Datum: upright output shaft's axis, at the height of the crank it turns; sizes in mm.
- Encloses the bevel gears that drive a robotic fish's tail.
- Forward: pressure cap face at 56, with a recess 50 x 4 deep centred 65 below. M6 threads 60 to each side, 42 and 78 below. Face O-ring 54 x 2.5.
- Pinion there: 39.6 outside, bearing 42 x 12 on a 1 mm shim against the cap.
- Wheel: 73.8 outside, on the shaft. Upper bearing 42 x 12, from 45 to 33 below, under a 2 mm wave washer.
- Two shaft seals, 35 x 7. Crank underside 13 below.
- Tail plate on top, its face 29 below: 44 hole, M6 screws at ±36 and ±38.
- Cover: 78 spigot, six M4 on an 87 circle, joint 104 below.
- Upper bearing load 2.1 kN. Tail moment at the cap 57 N m. Sea water outside, 0.3 MPa.
- 5 a year.

Two shafts cross at a right angle, and their bearings must hold the gears in mesh. I mill one block of 6061 from the top, bottom and front, and hard anodise it.

The 78 mm chamber clears the wheel by 2 mm and leaves 9 mm of wall at the sides. The upper bearing's pocket carries 2.1 kN on 9.5 mm of height, above its lead-in: 2,100 / (42 x 9.5) = 5.3 MPa.

In front, a pilot 3.85 mm long enters the cap's recess with 0.15 mm of play. The pinion's bearing sits in the bore through it and centres the housing on the pinion. A face groove round the pilot takes the O-ring. Ears 12 mm thick spread the screws 120 mm apart, so the tail's 57 N m becomes 475 N per side.

On top, a 44 mm boss centres the tail plate and holds both seals. It stops 1 mm under the crank. Four M6 threads beside the chamber, 14 mm deep, hold the plate.

The model, in build123d:

```python
"""Gear housing."""

import math
from build123d import *

AFT = (1, 0, 0)
FORE = (-1, 0, 0)
UP = (0, 0, 1)
DOWN = (0, 0, -1)
PITCH = {3: 0.5, 4: 0.7, 5: 0.8, 6: 1, 8: 1.25, 12: 1, 15: 1}  # ISO threads; M12 and M15 are fine
CLEAR = {3: 3.4, 4: 4.5, 5: 5.5, 6: 6.6}
SLIP = 0.04
TUBE_X = 196
TUBE_L = 504
CAP_FLANGE = 12
REAR_X = TUBE_X + TUBE_L + CAP_FLANGE
B6004 = (20, 42, 12, 27)
GEAR_X = 768
MOTOR_Z = -65
GEAR_FRONT, GEAR_HALF, GEAR_TOP, GEAR_BOTTOM, GEAR_CORNER = REAR_X - GEAR_X, 48, -29, -104, 20
EAR_T, EAR_Y, EAR_Z, EAR_ROOT, EAR_SCREWS = 12, 68, -88, 6.5, [(y, z) for y in (-60, 60) for z in (-42, -78)]
GEAR_PILOT = (50, 4)
PINION_SEAT = 13
PINION_THROAT = (40.4, 30)
FACE_GROOVE = (53, 60, 1.9)
CHAMBER_D, CHAMBER_Z, SEAL_BOSS, SEAL_LIP_D, MAIN_SEAL = 78, -43, (44, -14), 30, (19, 35, 7)  # the bearing passes freely over the seals' land
PILOT_PLAY = 0.15
COVER_PCD = 87
PLATE_SCREWS = [(x, y) for x in (-36, 36) for y in (-38, 38)]
PLATE_TAP = 14
COVER_TAP = 9


def facing(at, way):
    """A place whose z axis points that way."""
    return Location(Plane(origin=at, z_dir=way))


def circle_of(d, count, start=0):
    return [(d / 2 * math.cos(a), d / 2 * math.sin(a)) for a in (math.radians(start + 360 * k / count) for k in range(count))]


def boss(points, way, d, length, mode=Mode.ADD):
    with Locations(*[facing(p, way) for p in points]):
        Cylinder(d / 2, length, align=(Align.CENTER, Align.CENTER, Align.MIN), mode=mode)


def holes(points, way, d, depth, mouth=0):
    """Holes that start at the points; mouth is the diameter of a 90 degree lead-in or countersink."""
    boss(points, way, d, depth, Mode.SUBTRACT)
    if mouth:
        with Locations(*[facing(p, way) for p in points]):
            Cone(mouth / 2, d / 2, (mouth - d) / 2, align=(Align.CENTER, Align.CENTER, Align.MIN), mode=Mode.SUBTRACT)


def tapped_holes(points, way, size, depth):
    """Blind threads, drilled two pitches deeper."""
    holes(points, way, size, depth)
    holes(points, way, size - PITCH[size], depth + 2 * PITCH[size])


COVER_SCREWS, PILOT_L = circle_of(COVER_PCD, 6, 30), GEAR_PILOT[1] - PILOT_PLAY


def gear_outline(front, ears):
    """The gear housing from above, from the station front aft."""
    with BuildSketch() as plan:
        with Locations((front, 0)):
            Rectangle(GEAR_HALF - front, 2 * GEAR_HALF, align=(Align.MIN, Align.CENTER))
            if ears:
                Rectangle(GEAR_FRONT + EAR_T - front, 2 * EAR_Y, align=(Align.MIN, Align.CENTER))
        fillet(plan.vertices().group_by(Axis.X)[-1], GEAR_CORNER)
        if ears:
            fillet([v for v in plan.vertices() if abs(v.X - GEAR_FRONT - EAR_T) < 0.01 and abs(v.Y) < EAR_Y - 1], EAR_ROOT)
    return plan.sketch


nose, (inner, outer, deep) = GEAR_FRONT - PILOT_L, FACE_GROOVE
with BuildPart() as housing:
    extrude(gear_outline(GEAR_FRONT, False).moved(Location((0, 0, GEAR_TOP))), GEAR_TOP - GEAR_BOTTOM, dir=DOWN)
    extrude(gear_outline(GEAR_FRONT, True).moved(Location((0, 0, GEAR_TOP))), GEAR_TOP - EAR_Z, dir=DOWN)
    boss([(0, 0, GEAR_TOP)], UP, SEAL_BOSS[0] - SLIP, SEAL_BOSS[1] - GEAR_TOP)
    with BuildSketch(Plane.YZ.offset(GEAR_FRONT)):
        with Locations((0, MOTOR_Z)):
            Circle(outer / 2)
            Circle(inner / 2, mode=Mode.SUBTRACT)
    extrude(amount=deep, mode=Mode.SUBTRACT)
    boss([(GEAR_FRONT, 0, MOTOR_Z)], FORE, GEAR_PILOT[0] - PILOT_PLAY, PILOT_L)
    holes([(nose, 0, MOTOR_Z)], AFT, B6004[1], PINION_SEAT, mouth=B6004[1] + 1)
    holes([(nose, 0, MOTOR_Z)], AFT, *PINION_THROAT)
    holes([(GEAR_FRONT, y, z) for y, z in EAR_SCREWS], AFT, CLEAR[6], EAR_T)
    holes([(0, 0, GEAR_BOTTOM)], UP, CHAMBER_D, CHAMBER_Z - GEAR_BOTTOM, mouth=CHAMBER_D + 2)
    holes([(0, 0, CHAMBER_Z)], UP, B6004[1], B6004[2], mouth=B6004[1] + 1)  # this bearing slides under its wave washer
    holes([(0, 0, CHAMBER_Z)], UP, SEAL_LIP_D, -CHAMBER_Z)
    holes([(0, 0, SEAL_BOSS[1])], DOWN, MAIN_SEAL[1], 2 * MAIN_SEAL[2] + 1, mouth=MAIN_SEAL[1] + 1)
    tapped_holes([(x, y, GEAR_BOTTOM) for x, y in COVER_SCREWS], UP, 4, COVER_TAP)
    tapped_holes([(x, y, GEAR_TOP) for x, y in PLATE_SCREWS], DOWN, 6, PLATE_TAP)

result = housing.part
```
